The rising front panel of a view camera is a wooden frame 14 mm thick, and this is its left member. Sizes count from the lens axis and the panel's face. The head board starts 86 mm above the axis and ends at 168; the foot board starts 86 below and ends at 154. A 172 mm square opening must stay clear, with a seat round it 190.5 mm square and 6.3 mm deep. On the left, an upright's face stands at 110.5 mm, with a groove 5.25 mm deep, from 6.05 to 10.55 mm behind the panel's face; the panel needs 0.25 mm of play. Two countersunk 2.5 mm screws pass through the seat's floor, 90.5 mm out and 50 mm above and below the axis. Two 2 mm screws hold a brass bar at 104 out, 100 up and at 106.5 out, 96 up. Hands push the panel with 20 N. Yearly need: 200.

A short piece butted between head and foot would be glued on end grain, which holds poorly. I let the front 6.3 mm run on past the opening, 61 mm up over the head and 49 mm down over the foot. These laps are 15 mm wide and glue face to face; even the shorter one has about 735 mm², so 20 N is nothing to it.

Behind the face, the body is 7.7 mm thick and fills the 172 mm between the boards, from the opening out to 110.25 mm. A tongue, 5 mm long and 4 mm thick, runs in the upright's groove with 0.25 mm of play on each face and 0.5 mm beyond its edge.

The tongue's front lies level with the seat's floor, so one routed level serves both. The laps' inner corners have a 3 mm radius, to match the pockets that a cutter leaves in the boards.

The material is mahogany, with its grain upright along the slide. It is sawn from planed strip, routed from both faces and drilled.

The model, in FreeCAD:

```python
"""Left stile."""

import FreeCAD as App
import Part
from FreeCAD import Vector

WIDTH = 245
POST_W = 12
PANEL_T, PLAY = 14, 0.25
POST_X = WIDTH / 2 - POST_W
PANEL_X = POST_X - PLAY
TONGUE_L, TONGUE_T = 5, 4
STILE_LOW, STILE_HIGH = -135, 147
FLANGE = 190
FLANGE_T = 5
MOUTH = 152
FELT_FITTED = 1.3
STEP = FLANGE_T + FELT_FITTED
SEAT = FLANGE + 2 * PLAY
WALL_T = 6
RECESS_W = MOUTH + 2 * WALL_T
OPENING = RECESS_W + 8  # 4 mm of room on each side of the recessed box that carries the lens, to swing it out and drop it clear of the bar
BAR_Y = 98.5

DOWN = Vector(0, 0, -1)

# The part of a stile that shows, lapped into the head and foot boards
stile_face = Part.makeBox(
    PANEL_X - SEAT / 2, STILE_HIGH - STILE_LOW, STEP, Vector(-PANEL_X, STILE_LOW, -STEP)
)
corners = [
    e
    for e in stile_face.Edges
    if e.BoundBox.ZLength > STEP / 2 and e.BoundBox.XMin > -SEAT / 2 - 0.1
]
stile_face = stile_face.makeFillet(3, corners)  # round corners

body = Part.makeBox(
    PANEL_X - OPENING / 2, OPENING, PANEL_T - STEP, Vector(-PANEL_X, -OPENING / 2, -PANEL_T)
)
tongue = Part.makeBox(
    TONGUE_L, OPENING, TONGUE_T, Vector(-PANEL_X - TONGUE_L, -OPENING / 2, -STEP - TONGUE_T)
)
stile = stile_face.multiFuse([body, tongue]).removeSplitter()

# Bellows screws, countersunk
bellows_x = -(FLANGE + OPENING) / 4
for y in (-50, 50):
    top = Vector(bellows_x, y, -STEP)
    stile = stile.cut(Part.makeCylinder(2.7 / 2, PANEL_T, top, DOWN))
    stile = stile.cut(Part.makeCone(5 / 2, 0, 5 / 2, top, DOWN))

# Pilot holes for the bar screws
for x, y in [(-104, BAR_Y + 1.5), (-106.5, BAR_Y - 2.5)]:
    stile = stile.cut(Part.makeCylinder(1.4 / 2, PANEL_T, Vector(x, y, 0), DOWN))

result = stile
Part.show(result)
```
